The thumb support of a therapy glove is swung to a new angle by hand and must then stay there. The part wanted here supplies the friction at that pivot.

- It lies between two flat nylon faces, each 20 mm across: a fixed boss and the turning eye. It is glued to the boss, centred on the pivot's axis, and the eye turns on it. An M3 screw draws them together until 1.25 mm is left between them.
- A 6 mm brass bush passes through the middle.
- A stop lug stands beside the pivot, its inner face 10.4 mm from the axis.
- Holding torque: 1.2 N m, for the case that the fingers' whole grip of 16 N bears on the thumb's pad, on a 72 mm arm. The therapist must still be able to turn it after slackening the screw.
- Swing 40°, a few times a day. Sweat and disinfectant wipes.
- 25 a year.

Nylon on nylon slips too easily for 1.2 N m on so small a face, so the friction comes from a rubber ring. NBR sheet stands up to sweat, and a flat ring can be cut from it without a tool.

The outside is 19 mm. That stays on the 20 mm faces and leaves 0.9 mm to the lug. The inside is 11 mm, well clear of the bush, because rubber near the axis adds little torque. The mean friction radius is then 7.7 mm. With a friction coefficient of 0.7 the ring needs 1.2 / (0.7 x 0.0077) = 223 N, or 1.2 MPa on its 188 mm².

The sheet is 1.5 mm thick and is squeezed to 1.25 mm, a sixth of its thickness. That should give more than 1.2 MPa; the torque is to be measured on the first set.

CAD program (CadQuery, mm):

```python
"""Thumb washer."""

import cadquery as cq

WASHERS = {"Wrist washer": (11, 17), "Thumb washer": (11, 19)}  # inside and outside
FRICTION_T = 1.5

inner, outer = WASHERS["Thumb washer"]

result = cq.Workplane("XY").circle(outer / 2).circle(inner / 2).extrude(FRICTION_T)
```
